- Upper half of a prosthetic knee: carries the thigh's coupling and turns with the shaft of a hydraulic damper in the shin.
- Datum: knee axis; x to the heel, y sideways, z up.
- Damper: a drum of radius 34, to y = ±24. Bearing bosses 27 across reach y = ±30.5. Links swing beside the drum, out to y = ±26.25.
- The head must lift off without opening the damper.
- Torque comes through a steel bar at each end of the shaft, inner face at y = ±31.5, 5 thick, 25 wide within a radius of 27, with 6 mm pins at x = ±22. Four M3 screws at x = ±18.5, z = ±8 hold each bar to the head.
- Side caps: a plastic cap of radius 29.5 covers each bar, from y = ±36.5 outward. Below the shaft its skirt, 27.7 wide, reaches 9 inward and keeps it from turning.
- Coupling: flat base of radius 18.5 at x = −10, z = 42, with a countersunk M8 screw from below and two 4 mm dowels at y = ±12.
- Stops: straight, on a rubber block whose top is at z = 3, in front. At 140°, on another whose face is at x = 18.6 in the shin.
- 152 N m and 1,226 N. 600 a year.

An inverted U does the job: a bridge over the drum and a cheek on each side. Slots 28 wide, open at the bottom, let the cheeks pass the 27 mm bosses, so the head lifts off with the damper shut.

The gap is 53 wide, which clears the links by 0.25 a side. The bridge is hollowed to radius 34.6, 0.6 over the drum. Round the coupling's screw its web is 7.2 thick.

Each cheek is 5 thick behind its steel bar. Half the torque, 76 N m, over pins 44 apart gives 1,727 N a pin. The 1,226 N, shared by four pins, add 307 N, and 2,034 / (6 × 5) = 68 MPa on the hole. Aluminium 7075 bears that. The bar's recess has 0.2 of air all round, so only the pins locate it. Their holes are reamed last, through bar and cheek together.

Both stop faces leave 0.6 to the metal when they meet the rubber. Blind pockets in brow and sides take out weight. The head is milled from a block: both sides first, then the gap.

The part in build123d (millimetres):

```python
"""Knee head."""

import math
from collections import namedtuple
from build123d import *

def sin(degrees):
    return math.sin(math.radians(degrees))


def cos(degrees):
    return math.cos(math.radians(degrees))


def tan(degrees):
    return math.tan(math.radians(degrees))


def leg(hypotenuse, other):
    return math.sqrt(hypotenuse**2 - other**2)


Cut = namedtuple("Cut", "kind d depth pitch", defaults=[0])
Bore = namedtuple("Bore", "name at along cuts")
PITCH = {2.5: 0.45, 3: 0.5, 4: 0.7, 5: 0.8, 6: 1, 8: 1.25}
CLEARANCE = {2.5: 2.7, 3: 3.4, 5: 5.5, 6: 6.6, 8: 9}
POINT_ANGLE, REAM_STOCK = 140, 0.2
SUNK_HEAD = 2.24  # ISO 10642, times the thread


def tapped(d, depth, pitch=None):
    pitch = pitch or PITCH[d]
    return [Cut("drill", d - pitch, depth + 1.6 * pitch), Cut("tap", d, depth, pitch)]


def reamed(d, depth):
    return [Cut("drill", round(d - REAM_STOCK, 1), depth + 0.6), Cut("ream", d, depth)]


def sunk(d, depth):
    return [Cut("drill", CLEARANCE[d], depth), Cut("sink", SUNK_HEAD * d, SUNK_HEAD * d / 2)]


SIDES = (-1, 1)
RING_LEAD = 30
FLEXION = 140
PYRAMID_X, PYRAMID_Z = -10, 26  # centre of the coupling's dome; the coupling's flat base lies DOME_BASE above it
DOME_BASE = 16
PYRAMID_SCREW = 8
PYRAMID_SCREW_GRIP = 7.2
PYRAMID_WELL = 20
DOWEL_D, DOWEL_L, DOWEL_Y, DOWEL_IN = 4, 8, 12, 2.5
DOWEL_SEAT = reamed(DOWEL_D - 0.02, DOWEL_L - DOWEL_IN)
CHAMBER_HALF = 12.5
TONGUE_REAR = 18
BEARING_W = 12
WASHER_T, END_PLAY = 0.95, 0.05  # between each of the damper's bearing bosses and the steel bar: a thrust washer and its play
HUB_SEAT = 1.8
SEAL_D, SEAL_W, CAP_LIP, CAP_WEB = 21, 2, 0.8, 1.2  # in each end of the damper: the shaft's seal, and the walls before and behind its groove
SEAL_GROOVE = [(SEAL_D / 2, HUB_SEAT + CAP_LIP), (SEAL_D / 2, HUB_SEAT + CAP_LIP + SEAL_W + 0.2)]
BEARING_START = SEAL_GROOVE[1][1] + CAP_WEB
CAP_L = BEARING_START + BEARING_W
SHAFT_SHOULDER = CHAMBER_HALF + CAP_L + WASHER_T + END_PLAY
BUMPER_L = 18
BUMPER_T = 3
BUMPER_ROOM = 1
STOP_GAP = 0.6  # each bumper gives this much, 1 deg, and then the head lands on the housing's metal
FLEXION_STOP_X = TONGUE_REAR + STOP_GAP
HEAD_FRONT, HEAD_BROW, HEAD_TOP, HEAD_BROW_R = -38, -33, PYRAMID_Z + DOME_BASE, 6
CHEEK_R, CHEEK_RISE, CHEEK_IN, CHEEK_OUT = 37, 3, 26.5, SHAFT_SHOULDER
RING_R, RING_OUT, RING_COVE = 32, 36.5, 2
CROWN_START, CROWN_END, CROWN_R = (35, CHEEK_OUT), (55, 12), 30
BRIDGE_R, CHEEK_SLOT, NAPE_RELIEF = 34.6, 28, (31.3, 2, 10.2)  # the relief clears the housing's fillet: reach, depth, corner
NAPE_NORMAL = (-cos(FLEXION), -sin(FLEXION))  # the bridge's rear face, which lands on its bumper at full flexion
NAPE_X = (FLEXION_STOP_X - HEAD_TOP * sin(FLEXION)) / cos(FLEXION)
RETAINER_R, RETAINER_W, RETAINER_CORNER, RETAINER_T = 27, 25, 4.2, RING_OUT - CHEEK_OUT  # under the side cap
RETAINER_PIN = 6
RETAINER_PLAY = 0.4
RETAINER_SCREW = 3
RETAINER_SPOTS = [(i * 18.5, j * 8) for i in SIDES for j in SIDES]
CRANK_R = 22
PYRAMID_SEAT_Z = HEAD_TOP - PYRAMID_SCREW_GRIP
RING_POCKETS, RING_POCKET_DEPTH = [(0, 21.5, 13), (-13, 19.8, 9), (13, 19.8, 9)], 8  # under the side cap: x, z, diameter
BROW_POCKET_X, BROW_POCKET_Y, BROW_POCKET_D, BROW_POCKET_Z = -25.5, 13, 12, (STOP_GAP, 37.5)
HEAD_HOLES = [
    *[Bore("retainer screw", (x, s * CHEEK_OUT, z), (0, -s, 0), tapped(RETAINER_SCREW, CHEEK_OUT - CHEEK_IN + 1)) for x, z in RETAINER_SPOTS for s in SIDES],
    *[Bore("dowel", (PYRAMID_X, s * DOWEL_Y, HEAD_TOP), (0, 0, -1), DOWEL_SEAT) for s in SIDES],
    *[Bore("ring pocket", (x, s * RING_OUT, z), (0, -s, 0), [Cut("flat", d, RING_POCKET_DEPTH)]) for x, z, d in RING_POCKETS for s in SIDES],
    *[Bore("brow pocket", (BROW_POCKET_X, s * BROW_POCKET_Y, BROW_POCKET_Z[0]), (0, 0, 1), [Cut("flat", BROW_POCKET_D, BROW_POCKET_Z[1] - BROW_POCKET_Z[0])]) for s in SIDES],
    Bore("screw head", (PYRAMID_X, 0, STOP_GAP), (0, 0, 1), [Cut("flat", PYRAMID_WELL, PYRAMID_SEAT_Z - STOP_GAP)]),
    Bore("pyramid screw", (PYRAMID_X, 0, PYRAMID_SEAT_Z), (0, 0, 1), sunk(PYRAMID_SCREW, PYRAMID_SCREW_GRIP + 0.5)),
]
HEAD_PIN_HOLES = [Bore("retainer's pin", (i * CRANK_R, s * CHEEK_OUT, 0), (0, -s, 0), reamed(RETAINER_PIN, CHEEK_OUT - CHEEK_IN + 1)) for i in SIDES for s in SIDES]
HIGH = (Align.CENTER, Align.CENTER, Align.MAX)


def side(y=0):
    """The plane at that y with the product's x and z as its own; it extrudes toward -y."""
    return Plane.XZ.offset(-y)


def outline(points, radii=None):
    """A face through the points. A third number bends the way to its point into an arc, positive clockwise; radii rounds corners by their index."""
    with BuildSketch() as sketch:
        with BuildLine():
            for a, b in zip([points[-1], *points], points):
                RadiusArc(a[:2], b[:2], b[2]) if len(b) > 2 else Line(a[:2], b)
        make_face()
        for index, radius in (radii or {}).items():
            fillet(sketch.vertices().sort_by_distance((*points[index][:2], 0))[0], radius)
    return sketch.sketch


def backward(points):
    """The same line of points and arcs, run from its other end."""
    ends = [*points[1:], ()]
    return [(*p[:2], -q[2]) if len(q) > 2 else p[:2] for p, q in zip(points, ends)][::-1]


def turned(outside, inside=None):
    """The half section between two lines of (radius, height) that run the same way; without an inside it reaches the axis."""
    inside = inside or [(0, p[1]) for p in (outside[0], outside[-1]) if p[0]]
    return Plane.XZ * outline([*outside, *backward(inside)])


def drill(bores):
    """Sinks the bores into the piece that is being built."""
    for bore in bores:
        for cut in bore.cuts:
            r = cut.d / 2
            point = {"drill": POINT_ANGLE / 2, "lead": RING_LEAD}.get(cut.kind)
            shape = [(r, 0), (0, cut.depth)] if cut.kind == "sink" else [(r, 0), (r, cut.depth), *([(0, cut.depth + r / tan(point))] if point else [])]
            mouth = Plane(bore.at, z_dir=bore.along)
            revolve(mouth.location * turned(shape), Axis(bore.at, bore.along), mode=Mode.SUBTRACT)


def head_outline():
    with BuildSketch() as sketch:
        with Locations((0, CHEEK_RISE)):
            Circle(CHEEK_R)
        add(outline([(HEAD_FRONT, STOP_GAP), (HEAD_BROW, HEAD_TOP), (NAPE_X, HEAD_TOP), (NAPE_X + 12, HEAD_TOP - 10), (0, 0), (-CHEEK_R * cos(20), CHEEK_RISE - CHEEK_R * sin(20))],
                    {1: HEAD_BROW_R}))
    return sketch.sketch


def head_crown():
    """The half section of the head's side, as (radius, y)."""
    return [(RING_R, RING_OUT), (RING_R, CHEEK_OUT + RING_COVE), (RING_R + RING_COVE, CHEEK_OUT, -RING_COVE), CROWN_START, (*CROWN_END, CROWN_R)]


def cheek_slot():
    return outline([(CHEEK_SLOT / 2, -45), (CHEEK_SLOT / 2, 0), (-CHEEK_SLOT / 2, 0, -CHEEK_SLOT / 2), (-CHEEK_SLOT / 2, -45)])


def retainer_outline(play=0):
    r, z = RETAINER_R + play, RETAINER_W / 2 + play
    x = leg(r, z)
    return outline([(x, -z, r), (-x, -z), (-x, z, r), (x, z)], dict.fromkeys(range(4), RETAINER_CORNER + play))


def head_gap():
    """The room between the cheeks: all but the bridge."""
    nape = Vector(NAPE_X, HEAD_TOP)
    along = Vector(NAPE_NORMAL[1], -NAPE_NORMAL[0])
    corners = [nape - along * 20, nape + along * 40]
    with BuildSketch() as sketch:
        add(outline([(-50, STOP_GAP), (-50, -50), (50, -50), (50, corners[0].Y), *[(p.X, p.Y) for p in corners], (-20, STOP_GAP)]))
        Circle(BRIDGE_R)
    return sketch.sketch


def nape_relief():
    reach, _, corner = NAPE_RELIEF
    inward = -Vector(NAPE_NORMAL[0], 0, NAPE_NORMAL[1])
    with BuildSketch(Plane(inward * FLEXION_STOP_X, x_dir=(0, 1, 0), z_dir=inward)) as sketch:
        RectangleRounded(2 * CHEEK_IN - 0.2, 2 * reach, corner)
    return sketch.sketch


with BuildPart() as head:
    extrude(side() * head_outline(), RING_OUT, both=True)
    crown = head_crown()
    revolve(outline([(0, RING_OUT), *crown, *backward([(r, -y, *[-bend for bend in arc]) for r, y, *arc in crown]), (0, -RING_OUT)]), Axis.Y, mode=Mode.INTERSECT)
    extrude(side() * head_gap(), CHEEK_IN, both=True, mode=Mode.SUBTRACT)
    extrude(nape_relief(), NAPE_RELIEF[1], mode=Mode.SUBTRACT)
    with Locations((HEAD_FRONT, 0, BUMPER_T)):
        Box(12, BUMPER_L + 2 * BUMPER_ROOM, BUMPER_T, align=HIGH, mode=Mode.SUBTRACT)
    extrude(side() * cheek_slot(), RING_OUT, both=True, mode=Mode.SUBTRACT)
    for s in SIDES:
        extrude(side(s * CHEEK_OUT) * retainer_outline(RETAINER_PLAY / 2), RETAINER_T, dir=(0, s, 0), mode=Mode.SUBTRACT)
    drill(HEAD_HOLES + HEAD_PIN_HOLES)

result = head.part
```
